The fitter feeds a pipe cutter with this knob: he pushes it to bring the wheel up to the pipe, then turns it in quarter turns.

- It is fixed for good to a steel screw. The screw's shank is 10 mm in diameter, knurled, and reaches 44 mm into the knob from its front face. A neck of 8 mm diameter lies 22 to 26 mm from that face.
- The front face is also the tool's closing stop. It meets a housing 36 by 43 mm, with an opening 18 mm wide, from 15.5 mm below the screw's axis to 6.7 mm above it, and cored grooves round that.
- Torque is 2 N m in work and 5 N m from a strong hand.
- Hands are wet or gloved.
- Low weight helps: a light spring has to lift the knob.

Quantity: 8,000 a year.

At 2 N m a small knob slips in a wet hand. I make this one 44 mm across, so the fingers supply about 91 N at the rim. Sixteen flutes run along the barrel, and ten scallops round the rear end give the fingertips a hold when feeding.

It is injection-moulded in PA6-GF30 directly over the screw. The plastic fills the knurl, which carries torque, and the neck, which carries pull, so nothing has to be fastened.

A solid knob would sink and weigh more. This one is hollow from the front: a hub of 16 mm, tapering to 15 mm at the front, leaves 2.5 to 3 mm of plastic round the shank, the end wall is 3 mm, and four 1.6 mm ribs tie hub to barrel. The hollow is 32.6 mm wide, which leaves a narrow front rim to stop on the housing. Its core has to draw out through that rim, so the barrel still thickens to 6 mm at its largest diameter and can sink there. The gate belongs at that thick ring, where the plastic can be packed until it sets.

The hollow's outer corner has a radius of 6.5 mm, because the scallops cut in over it. At 5 mm they would come within 0.9 mm of the hollow, which is too thin where fingertips press; 6.5 mm leaves 1.5 mm.

The largest diameter lies 33 mm from the front, and the mould parts there. The flutes lean 6 degrees with the barrel and draw out forward.

The model, in OpenSCAD:

```openscad
// Knob.

$fn = 96;
eps = 0.01;

SHANK_D = 10;  // in the knob: a knurl for the torque, then a neck against pull; the knurl is plain
SHANK_L = 44;
NECK_D = 8;
NECK_FRONT = 22;
NECK_BACK = 26;
SCREW_EDGE = 0.5;
SHANK = [
    [SHANK_D / 2, 0], [SHANK_D / 2, NECK_FRONT], [NECK_D / 2, NECK_FRONT], [NECK_D / 2, NECK_BACK], [SHANK_D / 2, NECK_BACK],
    [SHANK_D / 2, SHANK_L - SCREW_EDGE], [SHANK_D / 2 - SCREW_EDGE, SHANK_L], [0, SHANK_L]
];
KNOB_L = 47;
KNOB_FRONT_D = 35.5;
KNOB_D = 44;
KNOB_WAIST = 33;
KNOB_END_D = 26;
KNOB_BARREL_R = 160;
KNOB_CROWN_R = 22;
FLUTES = 16;
FLUTE_R = 3.5;
FLUTE_L = 30;
FLUTE_FRONT = 20.9;
FLUTE_LEAN = 6;
SCALLOPS = 10;
SCALLOP_R = 7;
SCALLOP_AT = [23.5, 44];
SCALLOP_LEAN = 40;
KNOB_WALL = 3;
KNOB_ROOM_D = 32.6;
KNOB_HUB_D = 16;
KNOB_RIBS = 4;
KNOB_RIB_W = 1.6;

front = [KNOB_FRONT_D / 2, 0];
waist = [KNOB_D / 2, KNOB_WAIST];
end = [KNOB_END_D / 2, KNOB_L];
floor = KNOB_L - KNOB_WALL;
room = KNOB_ROOM_D / 2;
hub = KNOB_HUB_D / 2;
lean = 0.5;

// points of an arc from a to b that bulges to the right, without a itself
function arc(a, b, r, steps) =
    let (
        d = b - a,
        l = norm(d),
        c = (a + b) / 2 - [d.y, -d.x] / l * sqrt(r * r - l * l / 4),
        from = atan2(a.y - c.y, a.x - c.x),
        to = atan2(b.y - c.y, b.x - c.x)
    )
    [for (i = [1:steps]) let (t = from + (to - from) * i / steps) c + r * [cos(t), sin(t)]];

// the corner between p and q, rounded; counterclockwise
function fillet(p, corner, q, r, steps) =
    let (
        u = (p - corner) / norm(p - corner),
        v = (q - corner) / norm(q - corner),
        t = r / tan(acos(u * v) / 2),
        a = corner + t * u,
        b = corner + t * v
    )
    concat([a], arc(a, b, r, steps));

// the half that faces the axis of the knob; the other half would cut only air
module flute() {
    translate([FLUTE_FRONT, 0, 0])
        rotate([0, FLUTE_LEAN, 0])
            rotate([0, 0, 90])
                rotate_extrude(angle = 180, $fn = 32)
                    polygon(concat(
                        [[0, -5], [FLUTE_R, -5]],
                        [for (i = [0:8]) [FLUTE_R * cos(90 * i / 8), FLUTE_L + FLUTE_R * sin(90 * i / 8)]]
                    ));
}

module scallop() {
    translate([SCALLOP_AT[0], 0, SCALLOP_AT[1]])
        rotate([0, -SCALLOP_LEAN, 0])
            cylinder(r = SCALLOP_R, h = KNOB_L / 2, center = true, $fn = 48);
}

// the rib thickens by 0.6 degrees a side towards the floor
rib_low = KNOB_WAIST / 2;
rib_top = floor + lean;
rib_w = KNOB_RIB_W / 2;
rib_top_w = rib_w + (rib_top - rib_low) * tan(0.6);
rib_r = 5;

module rib() {
    intersection() {
        translate([hub - 1, 0, 0])
            rotate([90, 0, 90])
                linear_extrude(room - hub + 2)
                    polygon([[-rib_w, rib_low], [rib_w, rib_low], [rib_top_w, rib_top], [-rib_top_w, rib_top]]);
        rotate([90, 0, 0])
            linear_extrude(2 * KNOB_RIB_W, center = true)
                hull() {
                    square([room, 1]);
                    square([1, rib_top]);
                    translate([room - rib_r, rib_top - rib_r])
                        circle(r = rib_r, $fn = 48);
                }
    }
}

// the room between hub and wall
module cavity_profile() {
    hub_front = [hub - lean, 0];
    hub_floor = [hub, floor];
    room_floor = [room - lean, floor];
    room_front = [room, 0];
    polygon(concat(
        [[hub - lean, -eps], [room, -eps], room_front],
        fillet(room_front, room_floor, hub_floor, 6.5, 10),  // leaves 1.5 mm under the scallops
        fillet(room_floor, hub_floor, hub_front, 1, 5),
        [hub_front]
    ));
}

module bore_profile() {
    polygon(concat([[-eps, -eps], [SHANK_D / 2, -eps]], SHANK, [[-eps, SHANK_L]]));
}

module body() {
    rotate_extrude()
        difference() {
            polygon(concat(
                [[0, 0], front],
                arc(front, waist, KNOB_BARREL_R, 8),
                arc(waist, end, KNOB_CROWN_R, 10),
                [[0, KNOB_L]]
            ));
            cavity_profile();
            bore_profile();
        }
}

module knob() {
    difference() {
        body();
        for (i = [0:FLUTES - 1])
            rotate([0, 0, (180 + 360 * i) / FLUTES])
                flute();
        for (i = [0:SCALLOPS - 1])
            rotate([0, 0, 360 * i / SCALLOPS])
                scallop();
    }
    for (i = [0:KNOB_RIBS - 1])
        rotate([0, 0, 180 / FLUTES + 360 * i / KNOB_RIBS])
            rib();
}

knob();
```
